For a toy trailer with six wheels we need a tyre with the look of a block tread. It must fit by hand without glue, grip the rim and not creep off sideways.

The axle's centre is 39 mm above the floor. Inward from the wheel's outer face, the rim offers a seat 46.6 mm across and 26 mm long, with a flat-topped, bevelled bead 0.8 mm high at 18 mm. A fixed web stands at 38 mm by the axle, and leans to 37.6 mm at the height of the tyre's top. Mudguards leave a radius of 42 mm, and the next axle is 86 mm away.

A loaded trailer puts about 5 N on each wheel. All six tyres together should stay well under half a kilogram. They run in damp sand, and on floors that they must not scratch. Yearly need: 360,000.

The tyre has to stretch over a bead and be kind to floors, so it is moulded in TPE. Its radius follows from the axle height, 39 mm. At 36 mm wide it stays about 1.6 mm clear of the web where that leans closest.

A solid ring of that size would weigh about 0.1 kg, or 0.6 kg for six. I therefore hollow it from the inner side, which cannot be seen, and leave an outer wall, a tread and a seat of roughly 2 to 3.5 mm. They are thinner in places: 1.2 mm at the groove for the bead, where the rim backs the seat, and down to 1.1 mm under the inner notches at the open edge. At 5 N that shell is stiff enough.

The seat is 46.4 mm across, 0.2 mm under the rim, and a groove takes the rim's bead. Getting over the bead stretches it by about 4 %, which a hand manages. The same stretch lets the groove strip off the mould's core, once the core that fills the hollow has drawn and left the seat room to widen.

The mould parts at the crown. Two rows of 36 notches, staggered by half a pitch, and two shallow grooves make the block tread. The grooves are undercut by about 0.6 mm, so the tread must give inward by as much as the halves part; this too needs the hollow's core out first.

The part in CadQuery (millimetres):

```python
"""Tyre. z runs along the axle, from 0 at the wheel's outer face; inward is negative."""

import cadquery as cq

TYRE_R, TYRE_W, TREAD_BLOCKS = 39, 36, 36
RIM_R = 23.3
BEAD_Z = -18
BEAD = 0.8

mid, seat = -TYRE_W / 2, RIM_R - 0.1
outline = (
    cq.Workplane("XY")
    .moveTo(seat, -0.8)
    .threePointArc((28, 0), (33, -0.8))
    .radiusArc((38.4, -7), 7.5)
    .threePointArc((TYRE_R, mid), (37.4, -TYRE_W))
    .lineTo(35.8, -TYRE_W)
    .lineTo(35.4, -8)  # hollow from the inner side
    .radiusArc((30, -2.5), -5.6)
    .lineTo(25.5, -2.5)
    .lineTo(25.2, BEAD_Z - 6)
    .lineTo(seat + 0.5, BEAD_Z - 6)
    .lineTo(seat, BEAD_Z - 2.5)
    .lineTo(RIM_R + BEAD, BEAD_Z - 0.6)
    .lineTo(RIM_R + BEAD, BEAD_Z + 0.6)
    .lineTo(seat, BEAD_Z + 2.5)
    .close()
    .val()
)
profile = (
    cq.Sketch()
    .face(outline)
    .push([(TYRE_R + 0.1, mid + 5.5), (TYRE_R + 0.1, mid - 5.5)])
    .circle(0.9, mode="s")
    .reset()
)
tyre = cq.Workplane("XZ").placeSketch(profile).revolve(360, (0, 0, 0), (0, 1, 0))

outer = [(37.6, mid + 1), (37, -7), (34, 1), (41, 1), (41, mid + 1)]
inner = [(37.6, mid - 1), (36.9, -TYRE_W - 1), (41, -TYRE_W - 1), (41, mid - 1)]
for points, start in ((outer, 0), (inner, 180 / TREAD_BLOCKS)):  # staggered tread notches
    notch = cq.Workplane("XZ").polyline(points).close().extrude(1.2, both=True).val()
    notches = (
        cq.Workplane("XY")
        .polarArray(0, start, 360, TREAD_BLOCKS)
        .eachpoint(lambda loc: notch.moved(loc))
    )
    tyre = tyre.cut(notches)

result = tyre
```
